- Joins two corner pads along the long side of an adjustable crate dolly; each pad slides on one end and is then clamped.
- Datum: mid-length, at the underside of the pads' tongues. x runs along the rail, z up.
- Each tongue is 17.1 mm wide at its underside, before its lower edges are rounded to 2 mm, and widens upward at 60° to the pad's roof at z = 4.3. The guide is 38.5 mm wide.
- Two 6 mm screws a pad come down on the centreline. They stand at x = ±114.5 and ±142.5 at the smallest setting, and 50 mm further out at the largest.
- They thread into a loose plate 48 x 33 x 2.5 mm under the clamped wall. It must stay captive when slack.
- A caster plate has its top at z = −16.2. At the smallest setting it begins at x = ±195, and a boss blocks the guide at ±206. Slackened, the rail drops 1 mm.
- Bending 41 N m; clamping 700 N a screw.
- Indoors, sometimes damp.
- 40,000 a year.

Bending and a captive plate inside both point to a channel. I roll form it from 2 mm S235, 38 mm wide and 19.5 mm high, and zinc plate it against damp. At the slot the section modulus is about 500 mm³, so 41 N m gives 82 MPa against a yield of 235.

The top carries a groove 18 mm wide at its floor and 4 mm deep, where the tongues seat. Its ridges stay 0.3 mm below the pads' roof. Below, inturned lips leave a 24 mm gap that the 33 mm plate cannot fall through.

The rail is 411 mm long, which keeps its ends at ±205.5, just short of the bosses. A closed slot of 84.2 x 6.6 mm near each end gives the screws their 50 mm of travel and stops the pad both ways.

The underside runs 0.7 mm above the caster plate, so a slack rail would butt against it. Cutting the lower corners back 13 x 8 mm lets the tips pass over.

CAD program (CadQuery, mm):

```python
"""Long rail."""

from math import radians, tan
import cadquery as cq

LENGTH = 622
SLIDE_IN, SLIDE_OUT = 15, 35  # of each pad on each of its rails
PLAY = 0.1  # small allowance at slot ends
THREAD = 6
CLEAR_D = 6.6
RAIL_W, RAIL_H = 38, 19.5
GROOVE_W, GROOVE_DEPTH, GROOVE_ANGLE = 18, 4, 60
RAIL_R = 2  # inside the bends
RAIL_T, RAIL_LIP = 2, 7  # wall, and the inturned lips that keep the nut plates in
RAIL_TIP = 13  # from the nearest screw to the rail's end at full extension
NOTCH_L, NOTCH_H = 13, 8  # so that a slack rail passes over the caster plate
PAD_L = 208
SCREW_IN = 26.5
SCREW_PITCH = 28
TRAVEL = SLIDE_IN + SLIDE_OUT
FLANK = GROOVE_DEPTH / tan(radians(GROOVE_ANGLE))
SLOT_L = SCREW_PITCH + TRAVEL + THREAD + 2 * PLAY
RAIL_IN_PAD = SCREW_IN + SCREW_PITCH + TRAVEL + RAIL_TIP
SLOT_AT = RAIL_TIP + (SCREW_PITCH + TRAVEL) / 2  # middle of the slot from the rail's end
LONG_RAIL = LENGTH - 2 * (PAD_L - RAIL_IN_PAD + SLIDE_IN)
FLANK_AT = GROOVE_W / 2 + RAIL_T / 2 * tan(radians(GROOVE_ANGLE / 2))
RAIL_LINE = [(FLANK_AT, -GROOVE_DEPTH - RAIL_T / 2),
             (FLANK_AT + FLANK, -RAIL_T / 2),
             (RAIL_W / 2 - RAIL_T / 2, -RAIL_T / 2),
             (RAIL_W / 2 - RAIL_T / 2, RAIL_T / 2 - RAIL_H)]

# Middle of the wall, closed across the opening between the lips
line = cq.Wire.makePolygon(
    [cq.Vector(0, -y, z) for y, z in reversed(RAIL_LINE)]
    + [cq.Vector(0, y, z) for y, z in RAIL_LINE],
    close=True,
)
line = line.fillet2D(RAIL_R + RAIL_T / 2, line.Vertices())

# Along x, with the top of its ridges at z = 0
channel = (
    cq.Workplane("YZ")
    .add(line.offset2D(RAIL_T / 2))
    .add(line.offset2D(-RAIL_T / 2))
    .toPending()
    .extrude(LONG_RAIL / 2, both=True)
)

opening = cq.Workplane("XY", origin=(0, 0, -RAIL_H)).box(
    LONG_RAIL + 2 * RAIL_T, RAIL_W - 2 * RAIL_LIP, 4 * RAIL_T
)

# The ends of these slots stop the pads
slots = (
    cq.Workplane("XY")
    .rarray(LONG_RAIL - 2 * SLOT_AT, 1, 2, 1)
    .slot2D(SLOT_L, CLEAR_D)
    .extrude(-RAIL_H)
)

notches = (
    cq.Workplane("XY", origin=(0, 0, -RAIL_H))
    .rarray(LONG_RAIL, 1, 2, 1)
    .box(2 * NOTCH_L, 2 * RAIL_W, 2 * NOTCH_H)
    .edges("|Y")
    .fillet(RAIL_T)
)

result = channel.cut(opening).cut(slots).cut(notches)
```
